A small stepper motor turns a disc of colour filters through the beam of a spectrometer. It needs a stand on the floor of the optical bench. Distances are from the floor point straight under the motor's axis, in the plane of its mounting face.

- Motor: 22 g, 20 mm across and 15 mm long, axis horizontal and 22.7 mm up. Its mounting face has a boss 6 mm wide and 1.5 mm high, and two ears for M2 screws, 12.5 mm above and below the axis.
- Disc: on the shaft; its hub starts 4 mm in front of the mounting face.
- Floor: two M3 threads, 14 mm to either side and 9 mm back, on the motor's side. They are reached from above with the motor in place.
- Beam: parallel to the axis, 13.6 mm to one side, 29 mm up and about 5 mm across. Nothing may cut into it or shine beside it.
- 3,000 a year.

A 22 g motor needs no more than a bent angle. It is laser cut from 2 mm steel with one bend, and blackened because it stands right beside the beam.

The upright is 18 mm wide. Its edge is then 13.6 - 9 = 4.6 mm from the beam's axis, about 2 mm clear of the light. It is 40 mm high, which takes in both ears. A 6.2 mm hole centres the motor's boss, and two M2 threads hold the ears. In 2 mm of steel an M2 thread has five turns, so no nuts are needed, and 2 mm stay free before the disc's hub.

The foot runs back under the motor and widens to 37 mm. That puts its two 3.4 mm holes 14 mm out, beside the 20 mm motor, where a driver comes straight down on the screws. The wide part starts 4.5 mm from the mounting face, clear of the bend.

CAD program (build123d, mm):

```python
"""Filter bracket."""

from math import cos, radians, sin
from build123d import *

def polar(r, angle):
    return r * cos(radians(angle)), r * sin(radians(angle))


def rect(x0, x1, y0, y1, r=0):
    return [(x0, y0, r), (x1, y0, r), (x1, y1, r), (x0, y1, r)]


BEAM_Z = 97
FLOOR_Z = 68
FILTER_R = 15
FILTER_ANGLE = 155
FILTER_Z = BEAM_Z - polar(FILTER_R, FILTER_ANGLE)[1]
FILTER_EARS, FILTER_FEET = 12.5, [(-14, 9), (14, 9)]


def plan(corners):
    """The face inside an outline."""
    with BuildSketch() as sketch:
        with BuildLine():
            for a, b in zip(corners, corners[1:] + corners[:1]):
                RadiusArc(a[:2], b[:2], -a[3]) if len(a) > 3 else Line(a[:2], b[:2])
        make_face()
        for x, y, radius, *_ in (c for c in corners if c[2:] and c[2]):
            fillet(sketch.vertices().sort_by_distance((x, y, 0))[0], radius)
    return sketch.face()


def across(corners, plane, start, end, inset=0):
    """An outline on Plane.XZ or Plane.YZ, drawn out between two values of y or x."""
    way = Vector(*(abs(v) for v in plane.z_dir))
    face = Face(plan(corners).outer_wire().offset_2d(-inset)) if inset else plan(corners)
    with BuildPart() as part:
        extrude(Pos(way * start) * (plane * face), end - start, dir=way)
    return part.part


UP = (0, 0, 1)


def angle_bracket(width, foot, height, t):
    """Upright from y = -t to 0, foot toward +y."""
    return across([(-t, 0, 2 * t), (foot, 0), (foot, t), (0, t, t), (0, height), (-t, height)], Plane.YZ, -width / 2, width / 2)


FILTER_BRACKET, BRACKET_T = (18, 14, 40), 2
FILTER_FOOT = rect(-18.5, 18.5, 4.5, FILTER_BRACKET[1])

with BuildPart() as part:
    add(angle_bracket(*FILTER_BRACKET, BRACKET_T))
    extrude(plan(FILTER_FOOT), BRACKET_T, dir=UP)
    with Locations(FILTER_FEET):
        Hole(3.4 / 2)
    with Locations(Plane.XZ), Locations((0, FILTER_Z - FLOOR_Z)):
        Hole(6.2 / 2)
        with GridLocations(0, 2 * FILTER_EARS, 1, 2):
            Hole(2 / 2)  # M2

result = part.part
```
